House a servo stage's wiring on the motor's left side; 150 a year, dry room. Datum: motor axis and the flange face it stands on (z 0).

- Motor: 62 mm across, widening to 68 at z 66.
- Flange: reaches 53 left and 34 up and down. It offers an M3 screw from behind at (-30, 30), entering 4 mm or more, and an M3 thread at (-30, -30).
- D-sub: centred at (-44.5, 23.5), z 39, facing left and 39° upward. Its body needs 27.5 x 10.7 mm; M3 posts stand 33.3 apart along z.
- Board: 55 x 24 mm, upright, its plugs facing left. It hangs 10 mm inside the left wall on M2.5 screws at y 0, z 6.5 and 54.5. Hands must reach the plugs.
- A 1.5 mm sheet lid covers the left side and lower slope, with M2.5 screws at y -6, z 4.5 and 56.5. Two cables enter through that slope.

The load is a plug's push.

A box that wraps half a motor, with threads in three directions, is quickest milled from solid 6061 at this volume. It is hollowed from the flange's end, which the flange then closes.

The inner side is a 31.5 mm radius, 0.5 mm clear of the motor, and the room is open toward it. The length of 63 mm stops 3 mm short of the motor's wider part. The closed end is 4 mm thick and the left wall 5.5 mm, which holds the M2.5 threads for board and lid.

The upper left corner is cut to a facet that faces the plug. Its cut-out of 28.8 x 11.4 mm clears the connector's body.

The hatch is 42 mm long and runs from 11 mm above the axis to 25 mm below. It bares the board's plugs and reaches round the corner into the lower slope, where the cables enter. Left side and slope are set back 1.5 mm, so the lid's upright side ends flush with the flange.

The lower fixing screw goes in from the closed end, down a deep counterbore.

The part in build123d (millimetres):

```python
"""Connector housing."""

from math import atan2, cos, degrees, radians, sin, tan
from build123d import *

PITCH = {2.5: 0.45, 3: 0.5, 4: 0.7, 5: 0.8, 6: 1, 12: 1.5}
CLEARANCE = {2.5: 2.9, 3: 3.4, 4: 4.5, 5: 5.5, 6: 6.6}
COUNTERBORE = {2.5: 5, 3: 6, 4: 8, 5: 10, 6: 11}
RUN_OUT = 2.5  # pitches drilled past a blind thread
SIDES = (-1, 1)
FLANGE_HALF = 34
FLANGE_LEFT = -53
HOUSING_L, FACET_TOP_X, FACET_SIDE_Y = 63, -36, 13
HOUSING_WALL, HOUSING_END, HOUSING_R, ROOM_HALF, ROOM_R = 7, 4, 31.5, 26, 8.5
HATCH_Y, HATCH_L, HATCH_FLOOR, HATCH_R = (-25, 11), 42, -32.5, 4.5  # opens the housing's left side over the sockets
HATCH_LID_T = 1.5
HATCH_SCREWS = [(s * 26, -6) for s in SIDES]
HOUSING_SCREW = (-30, 30)
HOUSING_TAP = 6.5
HOUSING_BOLT, HOUSING_GRIP = (-30, -30), 24  # from the closed end, under the motor
DSUB_Z, FACET_CUT = 39, 11
DSUB_POSTS = 33.3
DSUB_CUTOUT = (28.8, 11.4, 2.5)
BOARD_Z = 30.5
BOARD_HOLES = [(s * 24, 0) for s in SIDES]
HATCH_X = FLANGE_LEFT + HATCH_LID_T
FACET_ANGLE = degrees(atan2(FLANGE_HALF - FACET_SIDE_Y, FACET_TOP_X - FLANGE_LEFT))
HANGING = (Align.CENTER, Align.CENTER, Align.MAX)


def on(plane, points):
    return [plane.location * Pos(u, v) for u, v in points]


def top(z, points):
    return [Location((x, y, z)) for x, y in points]


def under(z, points):
    return [Location((x, y, z), (180, 0, 0)) for x, y in points]


def left(x, z):
    """A face that looks toward -x; its own x runs along the motor."""
    return Plane((x, 0, z), x_dir=(0, 0, 1), z_dir=(-1, 0, 0))


def facet(way, z):
    """The connector housing's upper (1) or lower (-1) facet."""
    middle = ((FLANGE_LEFT + FACET_TOP_X) / 2, way * (FLANGE_HALF + FACET_SIDE_Y) / 2, z)
    return Plane(middle, x_dir=(0, 0, 1), z_dir=(-sin(radians(FACET_ANGLE)), way * cos(radians(FACET_ANGLE)), 0))


def drilled(places, d, depth):
    with Locations(*places):
        Cylinder(d / 2, depth, align=HANGING, mode=Mode.SUBTRACT)


def tapped(places, d, depth, blind=True):
    drilled(places, d, depth)
    if blind:
        drilled(places, d - PITCH[d], depth + RUN_OUT * PITCH[d])


def counterbored(places, d, sink, depth):
    drilled(places, CLEARANCE[d], depth)
    drilled(places, COUNTERBORE[d], sink)


def patch(x0, x1, y0, y1, radius=0):
    with BuildSketch() as sketch:
        with Locations(((x0 + x1) / 2, (y0 + y1) / 2)):
            Rectangle(x1 - x0, y1 - y0)
        if radius:
            fillet(sketch.vertices(), radius)
    return sketch.sketch


HATCH_BEND = 90 - FACET_ANGLE
HATCH_KNEE = (HATCH_X, HATCH_LID_T * tan(radians(HATCH_BEND / 2)) - FACET_SIDE_Y)


def housing_outline():
    """The left side and the lower facet are set back for the lid."""
    t, a = HATCH_LID_T, radians(FACET_ANGLE)
    with BuildSketch() as sketch:
        Polygon((0, FLANGE_HALF), (FACET_TOP_X, FLANGE_HALF), (HATCH_X, FACET_SIDE_Y + t * tan(a)), HATCH_KNEE,
                (FACET_TOP_X + t / sin(a), -FLANGE_HALF), (0, -FLANGE_HALF), align=None)
        fillet(sketch.vertices().sort_by_distance(HATCH_KNEE)[0], 2 * t)
    return sketch.sketch


def hatch_outline():
    """Seen from the left: along the motor from the board's middle, and up."""
    return patch(-HATCH_L / 2, HATCH_L / 2, *HATCH_Y, HATCH_R)


def housing_room():
    """The wiring room, open toward the motor that the housing wraps."""
    x0 = FLANGE_LEFT + HOUSING_WALL
    y0 = FACET_SIDE_Y - HOUSING_WALL * tan(radians(HATCH_BEND / 2))
    x1 = x0 + (ROOM_HALF - y0) / tan(radians(FACET_ANGLE))
    with BuildSketch() as sketch:
        Polygon((0, ROOM_HALF), (x1, ROOM_HALF), (x0, y0), (x0, -y0), (x1, -ROOM_HALF), (0, -ROOM_HALF), align=None)
        fillet(sketch.vertices(), ROOM_R)
    return sketch.sketch


DSUB_POST_HOLES = on(facet(1, DSUB_Z), [(s * DSUB_POSTS / 2, 0) for s in SIDES])
HATCH_SEAT = left(HATCH_X, BOARD_Z)

with BuildPart() as housing:
    with BuildSketch():
        add(housing_outline())
        Circle(HOUSING_R, mode=Mode.SUBTRACT)
    extrude(amount=HOUSING_L)
    extrude(housing_room(), HOUSING_L - HOUSING_END, mode=Mode.SUBTRACT)
    extrude(HATCH_SEAT * hatch_outline(), HATCH_X - HATCH_FLOOR, mode=Mode.SUBTRACT)
    with BuildSketch(facet(1, DSUB_Z)):
        RectangleRounded(*DSUB_CUTOUT)
    extrude(amount=-FACET_CUT, mode=Mode.SUBTRACT)
    tapped(under(0, [HOUSING_SCREW]), 3, HOUSING_TAP)
    counterbored(top(HOUSING_L, [HOUSING_BOLT]), 3, HOUSING_L - HOUSING_GRIP, HOUSING_L)
    tapped(DSUB_POST_HOLES, 3, FACET_CUT, blind=False)
    tapped(on(HATCH_SEAT, BOARD_HOLES + HATCH_SCREWS), 2.5, HOUSING_WALL, blind=False)

result = housing.part
```
